A small outdoor robot has an open box frame. This upright stands at each of its four corners, between the lower and upper lengthwise rails.

- The rails are 15 mm square, with 85 mm between their facing sides. The upright stands square on them and flush with their sides.
- At each end a bracket 14 mm wide holds it by one M3 screw, 9.5 mm from the end, on the side toward the neighbouring corner post.
- At the front, a camera plate is held by an M3 screw at mid-height on the outward side. Users will add other things later, at any height and on any free side.
- The shop's stock nut is a square M3, 5.5 x 2.4 mm.
- The rails cover both ends once the frame is built.
- Lifting the robot by its top rails pulls each upright with 40 N.
- Damp outdoor use; 80 a year.

Fixing points at any height on any side rule out drilled holes and point to a slotted profile. I take the stock 15 mm section in 6063-T6 and saw it to 85 mm; nothing else is machined.

Each side has a slot with a 3.4 mm mouth, which passes an M3 screw. Behind lips 1.2 mm thick is a space 5.7 mm wide and 2.5 mm deep. The 5.5 x 2.4 mm nut slides in it but can't turn, so the fitter needs only one key. The nuts must go in before the rails close the ends; to add one later, the upper rail must be lifted.

Strength doesn't decide the size: about 130 mm2 of metal remains, so 40 N gives 0.3 MPa. The square cut matters more, because the end faces set the frame's height and squareness.

The part in CadQuery (millimetres):

```python
"""Post."""

import cadquery as cq

FRAME_H = 115
RAIL, RAIL_R, RAIL_CORE = 15, 1, 2.5  # 15 series slotted profile for M3 square nuts
SLOT_MOUTH = 3.4
SLOT_LIP = 1.2
SLOT_W = 5.7
SLOT_STEP = 3.7
SLOT_DEPTH = 4.6
SLOT_FLOOR = 3
POST_L = FRAME_H - 2 * RAIL


def rail_slot(length):
    top = RAIL / 2
    side = [
        (SLOT_MOUTH / 2, top + 1),
        (SLOT_MOUTH / 2, top - SLOT_LIP),
        (SLOT_W / 2, top - SLOT_LIP),
        (SLOT_W / 2, top - SLOT_STEP),
        (SLOT_FLOOR / 2, top - SLOT_DEPTH),
    ]
    return (
        cq.Workplane("XY")
        .polyline([(-x, y) for x, y in side] + side[::-1])
        .close()
        .extrude(length / 2, both=True)
    )


length = POST_L

post = (
    cq.Workplane("XY")
    .box(RAIL, RAIL, length)
    .edges("|Z")
    .fillet(RAIL_R)
    .faces(">Z")
    .workplane(origin=(0, 0, 0))
    .hole(RAIL_CORE)
)

slot = rail_slot(length)
for k in range(4):
    post = post.cut(slot.rotate((0, 0, 0), (0, 0, 1), 90 * k))

result = post
```
